A cleaning robot's brush roller is driven by a motor lying above it, and this part carries the motor and the two gear stages and closes the end of the brush housing. From the roller's axis and the housing's end face, the motor's axis is 36.95 mm away, 28 degrees forward of vertical, with a 10 mm boss and two M2.5 holes 16 apart; a 2 mm gear pin lies on that line, 17.7 from the motor. The gears, up to 14.5 mm in tip radius at the pin and 13.3 at the roller's axis, fill 2.5 to 12 mm outward, and a separate cover closes them at 12.5. The output runs in an 8 × 16 × 5 bearing; the housing's end is an arch of 22.3 mm radius reaching 6.5 below the axis, with holes for 2.2 mm screws 24.5 ahead and behind. Peak output is 0.12 N m, in dust; 100,000 a year.

One moulding holds motor, gear pin and output bearing, so a single tool sets both centre distances. PC-ABS is stiff enough: the output gear pushes with only 0.12 / 0.0126 = 9.5 N.

A 2 mm plate takes the motor's boss and screws, and spreads at the output end to the housing's arch and its two screw ears, so no separate end cap is needed. The wall passes the two larger gears with about 1 mm of clearance and is 1.6 to 1.8 mm thick.

The bearing sits in a boss that reaches 4 mm into the housing, against a 1 mm shoulder. Six small ribs in the seat crush as it is pressed in, and take up the scatter of the moulding. The gear pin stands in a short boss, and the cover supports its other end. Of the three screw bosses for the cover, two stand in the wall and one inside it. Everything draws along the shafts, so the mould needs no slides.

CAD program (build123d, mm):

```python
"""Roller gear case. Its plate also closes the housing's left end.

The origin is on the motor's axis, in the housing's end face; x points to the roller's axis, z outward.
"""

from itertools import accumulate
from math import asin, cos, pi, radians, sin, tan
from build123d import *

SIDES = (1, -1)  # either side of the x axis
DRAFT, RIB_DRAFT = 1, 0.6
WALL = 2
ROLLER_TRAIN = ((0.6, 12, 47), (0.7, 19, 36))  # 7.4:1
LAYERS, BOX_DEPTH = ((2.5, 7), (7.5, 12)), 12.5
GEAR_PIN_D = 2
GEAR_PIN_W = 0.7
BEARING_D = 16
BEARING_WIDTH = 5
ROLLER_MOTOR = (27.7, 38, 10, 2.3, 16, 2.5)


def shafts(train):
    return [0, *accumulate(m * (pinion + wheel) / 2 for m, pinion, wheel in train)]


ROLLER_Y = -15
ROLLER_Z = 18.5
HOOD_R, HOOD_X, HOOD_FOOT = 20.3, (-80.2, 77), 12
HEAD_SCREW_R, ROLLER_BOX_LEAN = 24.5, 28
ROLLER_RADII, ROLLER_BOX_SCREWS = (12.8, 17.2, 16), [(-7.6, 0), (6, 16), (33, 17)]
SMALL = (1.8, 2.4, 5)


def rect(x0, x1, y0, y1, r=0):
    with BuildSketch() as sketch:
        with Locations(((x0 + x1) / 2, (y0 + y1) / 2)):
            RectangleRounded(abs(x1 - x0), abs(y1 - y0), r) if r else Rectangle(abs(x1 - x0), abs(y1 - y0))
    return sketch.sketch


def disc(x, y, d):
    with BuildSketch() as sketch:
        with Locations((x, y)):
            Circle(d / 2)
    return sketch.sketch


def outline(*corners):
    """A polygon; a third number rounds that corner."""
    with BuildSketch() as sketch:
        Polygon(*[c[:2] for c in corners], align=None)
        for x, y, r in (c for c in corners if len(c) > 2):
            fillet(sketch.vertices().sort_by_distance((x, y, 0))[0], r)
    return sketch.sketch


def belt(circles):
    """The outline drawn taut round circles (u, radius) on the x axis."""
    leans = [pi / 2 + asin((r1 - r0) / (u1 - u0)) for (u0, r0), (u1, r1) in zip(circles, circles[1:])]
    on = lambda circle, angle: (circle[0] + circle[1] * cos(angle), circle[1] * sin(angle))
    with BuildSketch() as sketch:
        with BuildLine():
            ThreePointArc(on(circles[0], leans[0]), on(circles[0], pi), on(circles[0], -leans[0]))
            ThreePointArc(on(circles[-1], leans[-1]), on(circles[-1], 0), on(circles[-1], -leans[-1]))
            for s in SIDES:
                for a, b, lean in zip(circles, circles[1:], leans):
                    Line(on(a, s * lean), on(b, s * lean))
                for circle, a, b in zip(circles[1:], leans, leans[1:]):
                    ThreePointArc(on(circle, s * a), on(circle, s * (a + b) / 2), on(circle, s * b))
        make_face()
    return sketch.sketch


def face_up(sketch):
    face = sketch.faces()[0]
    return face if face.normal_at().Z > 0 else -face


def straight(sketch, z0, z1):
    return Solid.extrude(face_up(sketch), (0, 0, z1 - z0)).translate((0, 0, z0))


def drafted(sketch, wide, narrow, draft=DRAFT):
    """The sketch at the height wide, leaning in toward the height narrow."""
    solid = Solid.extrude_taper(face_up(sketch), (0, 0, abs(narrow - wide)), draft)
    return (solid if narrow > wide else solid.mirror(Plane.XY)).translate((0, 0, wide))


def across(sketch, x0=-200, x1=200):
    """A sketch in (y, z), extruded along x."""
    return Plane.YZ * straight(sketch, x0, x1)


def turned(*profile):
    """A profile in (radius, z), revolved about z, with its seam at the back."""
    return Solid.revolve(Plane.YZ * face_up(outline(*profile)), 360, Axis.Z)


def rod(x, y, d, z0, z1):
    return Solid.make_cylinder(d / 2, abs(z1 - z0), Plane((x, y, min(z0, z1))))


def cross_rod(y, z, d, x0, x1):
    return Plane.YZ * rod(y, z, d, x0, x1)


def post(x, y, d, root, tip, draft=RIB_DRAFT):
    """A drafted boss or cored hole, d across at its tip."""
    height = abs(tip - root)
    return Solid.make_cone(d / 2 + height * tan(radians(draft)), d / 2, height, Plane((x, y, root), z_dir=(0, 0, tip - root)))


def bore(x, y, d, mouth, floor, lead=0.3, draft=0):
    """A hole or seat with its lead-in."""
    way = 1 if floor > mouth else -1
    return Pos(x, y) * turned((0, mouth), (d / 2 + lead, mouth), (d / 2, mouth + way * lead), (d / 2 - (abs(floor - mouth) - lead) * tan(radians(draft)), floor), (0, floor))


def pilot(x, y, size, mouth, floor):
    """For a thread-forming screw."""
    return bore(x, y, size[0], mouth, floor, draft=RIB_DRAFT)


def cut(*solids):
    add(list(solids), mode=Mode.SUBTRACT)


def bearing_seat(u, mouth, floor, d=BEARING_D):
    """A drafted seat whose six crush ribs take up the scatter of the moulding."""
    rib = straight(rect(d / 2 - 1, d / 2 + 1, -0.4, 0.4) - disc(0, 0, d - 0.2), floor, mouth + (0.6 if floor > mouth else -0.6))
    return bore(u, 0, d + 0.2, mouth, floor, draft=DRAFT) - [Pos(u, 0) * Rot(0, 0, 60 * k) * rib for k in range(6)]


def box_outline(train, radii, inset=0):
    """Round the first shafts and the last."""
    places = shafts(train)
    return belt([(u, r - inset) for u, r in zip([*places[:len(radii) - 1], places[-1]], radii)])


def gear_case(train, radii, screws, motor):
    """The motor's plate, with the wall round the gears, screw bosses and pin seats."""
    pins = shafts(train)[1:-1]
    with BuildPart() as case:
        add(drafted(box_outline(train, radii), 0, BOX_DEPTH, RIB_DRAFT))
        cut(drafted(box_outline(train, radii, 1.7), BOX_DEPTH, WALL, RIB_DRAFT))
        add([*[post(u, v, SMALL[2] - 0.4, 0, BOX_DEPTH) for u, v in screws], *[rod(u, 0, 5, 0, LAYERS[0][0] - 0.15) for u in pins]])
        cut(*[pilot(u, v, SMALL, BOX_DEPTH, WALL) for u, v in screws], *[rod(u, 0, GEAR_PIN_D + 0.04, GEAR_PIN_W, BOX_DEPTH) for u in pins])
        cut(rod(0, 0, motor[2] + 0.1, 0, WALL), *[rod(0, s * motor[4] / 2, motor[5] + 0.2, 0, WALL) for s in SIDES])
    return case.part


HOOD_OUT = HOOD_R + WALL


def hood_section(r, lean):
    """Round above the roller's axis, with walls that lean by their draft below it."""
    foot = r + lean * (ROLLER_Z - HOOD_FOOT) * tan(radians(DRAFT))
    return Pos(ROLLER_Y, ROLLER_Z) * ((disc(0, 0, 2 * r) & rect(-30, 30, 0, 30)) + outline((-r, 0), (-foot, HOOD_FOOT - ROLLER_Z), (foot, HOOD_FOOT - ROLLER_Z), (r, 0)))


ROLLER_SPAN = shafts(ROLLER_TRAIN)[-1]
ROLLER_BOX = Plane((HOOD_X[1], ROLLER_Y - ROLLER_SPAN * sin(radians(ROLLER_BOX_LEAN)), ROLLER_Z + ROLLER_SPAN * cos(radians(ROLLER_BOX_LEAN))), x_dir=(0, sin(radians(ROLLER_BOX_LEAN)), -cos(radians(ROLLER_BOX_LEAN))), z_dir=(1, 0, 0)).location

here = ROLLER_BOX.inverse()
ears = [(ROLLER_Y + s * HEAD_SCREW_R, ROLLER_Z) for s in SIDES]
end = across(hood_section(HOOD_OUT, -1) + [disc(y, z, 5.6) for y, z in ears], HOOD_X[1], HOOD_X[1] + WALL)
with BuildPart() as case:
    add(gear_case(ROLLER_TRAIN, ROLLER_RADII, ROLLER_BOX_SCREWS, ROLLER_MOTOR))
    add([here * end - straight(box_outline(ROLLER_TRAIN, ROLLER_RADII, 1), -1, 3), post(ROLLER_SPAN, 0, BEARING_D + 4, 0, -4)])
    cut(bearing_seat(ROLLER_SPAN, WALL, WALL - BEARING_WIDTH), rod(ROLLER_SPAN, 0, 14, -4, 0), *[here * cross_rod(y, z, SMALL[1], 70, 80) for y, z in ears])

result = case.part
```
